Between a rover's axle and its suspension crank runs a short strut with a ball joint at each end. Only the middle piece is to be designed.

- The ball centres are 85.1 mm apart at mid setting.
- The joints are bought M6 male rod ends, right-hand. From the ball's centre the stud ends at 36 mm, and its last 22 mm are threaded.
- Each is locked by a thin M6 nut, 10 mm across flats and 3 mm high.
- Length must be adjustable by a few millimetres, to level the vehicle.
- The crank's two arms stand 16 mm apart, and the strut works between them.
- Load: 0.8 kN along the strut, mostly pushing.
- It works outdoors, in dust and showers.

Quantity: 12 a year.

With the joints bought, what remains is a threaded distance piece. I turn it from 12 mm 6061-T6 bar. That diameter gives the lock nut a full face, since its corners measure 11.5 mm, and leaves 3 mm of wall round the thread. It also passes between arms 16 mm apart.

Each end of the rod stands 22 mm from its ball, so the rod is 85.1 − 44 = 41.1 mm long. The stud then enters 14 mm, more than twice its diameter, which suits a thread in aluminium. Threads are 16 mm deep, leaving 2 mm to shorten at each end. Lengthening by 2 mm at an end still leaves 12 mm of stud engaged there.

The drilled holes run 19.5 mm deep with their points, and 2 mm of solid metal remains between them. At the threaded section 0.8 kN acts on about 85 mm², less than 10 MPa.

If the rod were round all along, a spanner couldn't hold it while a lock nut is tightened or slackened. So I mill two flats at its middle, 10 mm across and 8 mm long, for the same spanner as the nuts. They leave about 84 mm² where they reach over the drilled holes, so the stress stays below 10 MPa.

The part in FreeCAD (millimetres):

```python
"""Push rod."""

import math
import FreeCAD as App
import Part
from FreeCAD import Vector

WHEELBASE = 860
WHEEL_R = 180
AXLE_X = WHEELBASE / 2
KNUCKLE_Y = 274
KNUCKLE_T = 8
PUSH_EYE = (-58, 150)
PIVOT = (208, 341)
PUSH_TIP = (130, 67)
BALL_SPACER = (9, 6.1, 3.5)  # outside at the ball, bore, length
EYE_OFF = BALL_SPACER[2] + 4.5  # from a plate to the middle of the rod end on it
LINK_D, LINK_SETBACK, LINK_TAP = 12, 22, 16
LINK_FLATS, LINK_FLATS_L = 10, 8  # across the flats, for the lock nuts' spanner, and along the rod


TAP_DRILL, PITCH = {3: 2.5, 4: 3.3, 5: 4.2, 6: 5}, {3: 0.5, 4: 0.7, 5: 0.8, 6: 1}


def tap_drill_depth(m, depth):
    return abs(depth) + 2 * PITCH[m]


def tapped(points, m, z, depth):
    """Cutters for blind tapped holes from z to a depth (negative: downward), with the drilled hole and its point beyond."""
    way, bottom = math.copysign(1, depth), tap_drill_depth(m, depth)
    axis = Vector(0, 0, way)
    drill_r = TAP_DRILL[m] / 2
    cutters = []
    for x, y in points:
        thread = Part.makeCylinder(m / 2, abs(depth), Vector(x, y, z), axis)
        drill = Part.makeCylinder(drill_r, bottom - abs(depth), Vector(x, y, z + depth), axis)
        tip = Part.makeCone(drill_r, 0, 0.3 * TAP_DRILL[m], Vector(x, y, z + way * bottom), axis)
        cutters.append(thread.multiFuse([drill, tip]).removeSplitter())
    return cutters


KNUCKLE_OUT = KNUCKLE_Y + KNUCKLE_T
PUSH_Y = KNUCKLE_OUT + EYE_OFF
start = Vector(PIVOT[0] + PUSH_TIP[0], PUSH_Y, PIVOT[1] + PUSH_TIP[1])
end = Vector(AXLE_X + PUSH_EYE[0], PUSH_Y, WHEEL_R + PUSH_EYE[1])
length = (end - start).Length - 2 * LINK_SETBACK

rod = Part.makeCylinder(LINK_D / 2, length)
for cutter in tapped([(0, 0)], 6, 0, LINK_TAP) + tapped([(0, 0)], 6, length, -LINK_TAP):
    rod = rod.cut(cutter)
for y in (-LINK_FLATS / 2 - LINK_D, LINK_FLATS / 2):
    corner = Vector(-LINK_D / 2, y, (length - LINK_FLATS_L) / 2)
    rod = rod.cut(Part.makeBox(LINK_D, LINK_D, LINK_FLATS_L, corner))  # spanner flats

result = rod.removeSplitter()
Part.show(result)
```
